A child's seat pad slides 145 mm along a powder-coated steel tube, 30 mm square with 3 mm corners, and is clamped by hand. This part ties the pad's flat steel back plate to the tube. The plate lies 0.6 mm in front of the tube's front face, and this part is welded to it. An M8 clamping stud enters from behind, on the tube's centreline at the pad's mid-height, and passes a slot in the tube's rear wall to a nut inside. The seated user puts 1000 N on the middle of the pad. With the tube 10° off level, 174 N of that acts along it. Indoor use; 200 a year.

The part has to wrap three sides of the tube, guide it, and offer a flat back for the clamp. A hat section does this in one piece of 3 mm S235, laser cut and folded four times.

The inside is 31.2 mm wide, which gives 1.2 mm of play. Powder coat of about 0.08 mm on four faces takes 0.3 mm of it, a structural tube of this size may be 0.5 mm over its width, and the folded sleeve 0.3 mm under, which leaves 0.1 mm at worst. With a play of 0.6 mm the sleeve could be 0.5 mm too tight to slide. The same sum holds from front to back, where the back plate closes the sleeve. Its designer is therefore asked to set the plate, and the pad with it, 0.6 mm further forward: 1.2 mm in front of the tube instead of 0.6 mm. The plate keeps its shape. The inner bends have a 3 mm radius, like the tube's corners. The back lies directly on the tube's rear wall, so the stud squeezes wall on wall there and does not bend the sleeve.

The two feet end flush with the back plate's plane, 16.2 mm ahead of the tube's axis, and give a straight edge to weld. The sleeve is 90 mm long, three times the tube's width, which limits how far the pad can rock in the play: with a tube 0.5 mm under and a sleeve 0.3 mm over, 1.7 mm in 90 mm, or about 1°, until it is clamped. An 8.4 mm hole passes the M8 stud.

The part in build123d (millimetres):

```python
"""Seat sleeve. A hat section round the seat tube; the origin is on the tube's axis at the knob."""

import math
from build123d import *

X = Vector(1, 0, 0)
ON_BASE = (Align.CENTER, Align.CENTER, Align.MIN)


def polar(r, angle):
    return r * math.cos(math.radians(angle)), r * math.sin(math.radians(angle))


SEAT_TUBE = 30
SLOT_W = 8.4
SLEEVE_T, SLEEVE_L, SLEEVE_PLAY, SLEEVE_FOOT = 3, 90, 1.2, 12  # the play, across the tube and in front of it, takes up the coats and both tolerances


def walk(start, heading, moves, left=0.0):
    """Edges of a plane path: a number runs straight on, (angle, radius) bends left (+) or right. left: a parallel at that distance."""
    here, edges = Vector(*start), []
    for move in moves:
        way, side = Vector(*polar(1, heading)), Vector(*polar(1, heading + 90))
        if isinstance(move, tuple):
            angle, radius = move
            centre = here + side * math.copysign(radius, angle)
            spots = [centre + (here + side * left - centre).rotate(Axis.Z, angle * f) for f in (0, 0.5, 1)]
            edges.append(Edge.make_three_point_arc(*spots))
            here, heading = centre + (here - centre).rotate(Axis.Z, angle), heading + angle
        else:
            edges.append(Edge.make_line(here + side * left, here + side * left + way * move))
            here += way * move
    return edges


def band(start, heading, moves, thickness):
    """The section of a bent sheet, about its middle line."""
    a, b = (walk(start, heading, moves, way * thickness / 2) for way in (1, -1))
    return Face(Wire([*a, *b, Edge.make_line(a[0] @ 0, b[0] @ 0), Edge.make_line(a[-1] @ 1, b[-1] @ 1)]))


def drill(spots, way, d, depth):
    """Holes that start at the spots and go that way."""
    with Locations(*[Plane(spot, z_dir=way) for spot in spots]):
        Cylinder(d / 2, depth, align=ON_BASE, mode=Mode.SUBTRACT)


r, side, back, foot = 1.5 * SLEEVE_T, (SEAT_TUBE + SLEEVE_PLAY + SLEEVE_T) / 2, (SEAT_TUBE + SLEEVE_T) / 2, SEAT_TUBE / 2 + SLEEVE_PLAY - SLEEVE_T / 2
leg = back + foot - 2 * r
with BuildPart() as part:
    extrude(band((foot, -side - r - SLEEVE_FOOT), 90, [SLEEVE_FOOT, (90, r), leg, (-90, r), 2 * (side - r), (-90, r), leg, (90, r), SLEEVE_FOOT], SLEEVE_T), SLEEVE_L / 2, both=True)
    drill([(0, 0, 0)], -X, SLOT_W, SEAT_TUBE)

result = part.part
```
